Each roller of a 10 t machinery skate turns on a standing axle, held at one end in a 35 mm bore through a 20 mm wall and at the other in a blind 35 mm socket, 15 mm deep. Measured from the wall's outboard face, the socket's mouth is at 198 mm. Two bearings of 35 mm bore and 28 mm width are centred at 20 and 175 mm. In the worst case they load the axle with 45 and 34 kN in nearly the same direction. Steering also pushes the roller towards the wall, and that thrust must not reach the wall through the bearing's outer ring. The axle has to stand in the wall by itself while the roller and then the socket plate are slid on. We make 800 a year.

The bearings' inner rings stand still, so they may slide on. One ground diameter of 34.97 mm therefore serves the wall, both bearings and the socket.

The wall's reaction is about 43 kN. It acts some 30 mm from the inner bearing's centre, which gives 1.3 kN m and 1,300,000/4,200 = 310 MPa. Mild steel would yield, so I take toughened 42CrMo4, which has ample reserve.

A collar 43 mm across and 6 mm wide rests on the wall's face. It fills the gap up to the inner bearing, passes the side thrust from that bearing's inner ring to the wall, and sets how deep the axle stands. The length of 231.5 mm leaves 0.5 mm inside the wall's far face and 1 mm at the socket's floor, so the axle never jams between the two plates. Centre holes at both ends let it be ground between centres on each side of the collar, and chamfers lead it into its seats. By itself the ground diameter would meet the collar in two sharp corners, which no grinding wheel can cut. Each therefore has a relief groove 0.3 mm deep and 2.5 mm wide, with corners rounded to 0.2 mm. At the outer groove's far end the bending is only 43 kN x 19 mm = 820 N m, or about 205 MPa on the 34.4 mm left there, so the grooves cost no needed strength.

The part in build123d (millimetres):

```python
"""Axle, along z. z = 0 is its end in the wall, 19.5 mm inboard of the wall's outboard face.

INNER_X, WALL_FACE, END_X and AXLE_X are measured from the middle of the skate.
"""

from math import radians, tan
from build123d import *

FRAME_W = 840
WALL_T = 20
END_X = FRAME_W / 2 - WALL_T
END_PLAY, LEAD_IN = 0.5, 0.5
INNER_X = 182
WALL_FACE = INNER_X + WALL_T
AXLE_BEARING = (35, 72, 28)  # BS2-2207-2RS: bore, outside, width
SLIDE_PLAY = 0.03
AXLE_D, AXLE_COLLAR_D, AXLE_COLLAR, AXLE_SOCKET, AXLE_FLOAT, CENTRE_HOLE = AXLE_BEARING[0] - SLIDE_PLAY, 43, 6, 15, 1, 4
AXLE_X = INNER_X + END_PLAY
AXLE_L, COLLAR_Z = END_X + AXLE_SOCKET - AXLE_FLOAT - AXLE_X, WALL_FACE - AXLE_X
RELIEF, RELIEF_W, RELIEF_R = 0.3, 2.5, 0.2  # grooves beside the collar, where the grinding wheel runs out
RELIEF_D, RELIEF_ZS = AXLE_D - 2 * RELIEF, (COLLAR_Z - RELIEF_W, COLLAR_Z + AXLE_COLLAR + RELIEF_W)


def disc(d, z0, z1, at=(0, 0), mode=Mode.ADD):
    """A cylinder along z, added to or cut from the piece that is being built."""
    with Locations((*at, (z0 + z1) / 2)):
        Cylinder(d / 2, abs(z1 - z0), mode=mode)


def rims(part, d, *zs):
    """The round edges of diameter d at these heights."""
    return [e for e in part.edges().filter_by(GeomType.CIRCLE) if abs(2 * e.radius - d) < 1e-3 and any(abs(e.arc_center.Z - z) < 1e-3 for z in zs)]


def outline(points, plane=Plane.XY, radius=0):
    with BuildSketch(plane) as sketch:
        Polygon(*points, align=None)
        if radius:
            fillet(sketch.vertices(), radius)
    return sketch.sketch


with BuildPart() as part:
    disc(AXLE_D, 0, RELIEF_ZS[0])
    disc(RELIEF_D, *RELIEF_ZS)
    disc(AXLE_D, RELIEF_ZS[1], AXLE_L)
    disc(AXLE_COLLAR_D, COLLAR_Z, COLLAR_Z + AXLE_COLLAR)
    fillet(rims(part, RELIEF_D, *RELIEF_ZS, COLLAR_Z, COLLAR_Z + AXLE_COLLAR), RELIEF_R)
    chamfer(rims(part, AXLE_D, 0, AXLE_L), 2 * LEAD_IN)
    for z, way in ((0, 1), (AXLE_L, -1)):  # 60 degree centres for grinding
        revolve(outline([(0, z), (CENTRE_HOLE * tan(radians(30)), z), (0, z + way * CENTRE_HOLE)], Plane.XZ), Axis.Z, mode=Mode.SUBTRACT)

result = part.part
```
